When all supplies are dead, an emergency handle moves the slide of a transfer switch 31.4 mm up or down from its middle position, through a pinion of module 2 with 20 teeth, 20° pressure angle and 13.3 mm face width, which turns 90° either way. The rack for it sits on the slide, a case-hardened steel plate whose face lies 24.3 mm from the pinion's axis and offers 84 mm along the travel, centred on the pinion at mid-stroke, and 14.7 mm across. A hand force of 200 N at 170 mm puts 200 x 170 / 20 = 1.7 kN on the teeth; the mesh is greased, and 500 racks are needed a year.

The pinion fixes module and pressure angle; length, width and backing are left to choose. I make the rack 12 pitches long, 75.4 mm. At either end of the stroke one whole pitch then still lies beyond the pinion's axis, so the mesh doesn't run off the end.

The pitch line must be 20 mm from the pinion's axis, and the slide's face is at 24.3. That leaves 4.3 mm behind the pitch line, of which only 1.8 mm lies under the tooth roots. Such a thin strip would bend between screws. It is therefore brazed to the slide over its whole back, and the plate supports it.

With a width of 12.7 mm, a single tooth loaded at its tip sees 1,700 N x 4.5 mm / 49.6 mm³ = 154 MPa at the root. The steel is 16MnCr5, so that rack and slide can be case-hardened together after brazing.

The teeth are cut into sawn flat bar and are 0.12 mm thinner than half a pitch, for backlash.

The part in OpenSCAD (millimetres):

```openscad
// Rack. x = 0 is its pitch line.

$fn = 96;

INCH = 25.4;
GA11 = 3.04;
PLATE_3_16 = 4.76;
BACKLASH = 0.12;
POLE_PITCH = 65;
LEFT_PLATE = -POLE_PITCH / 2;
SLIDE_ROOM = 5.5;
SLIDE_X = LEFT_PLATE + GA11 + (SLIDE_ROOM - PLATE_3_16) / 2;
RACK_MODULE = 2;
HANDLE_TEETH = 20;
RACK_W = INCH / 2;
HANDLE_R = RACK_MODULE * HANDLE_TEETH / 2;
RACK_TEETH = 12;
RACK_BACK = SLIDE_X + PLATE_3_16 + HANDLE_R;
RACK_L = RACK_TEETH * PI * RACK_MODULE;
eps = 0.01;

pitch = PI * RACK_MODULE;
slope = tan(20);
root = -1.25 * RACK_MODULE;
tip = RACK_MODULE;

// Half the width of a tooth gap at x.
function gap(x) = pitch / 4 + BACKLASH / 2 + x * slope;

module tooth_gap() {
    top = tip + eps;
    polygon([[root, -gap(root)], [top, -gap(top)], [top, gap(top)], [root, gap(root)]]);
}

// Drawn in x, z and extruded along y.
translate([0, RACK_W, 0])
    rotate([90, 0, 0])
        linear_extrude(RACK_W)
            difference() {
                translate([RACK_BACK, -RACK_L / 2])
                    square([tip - RACK_BACK, RACK_L]);
                for (k = [0 : RACK_TEETH])
                    translate([0, k * pitch - RACK_L / 2])
                        tooth_gap();
            }
```
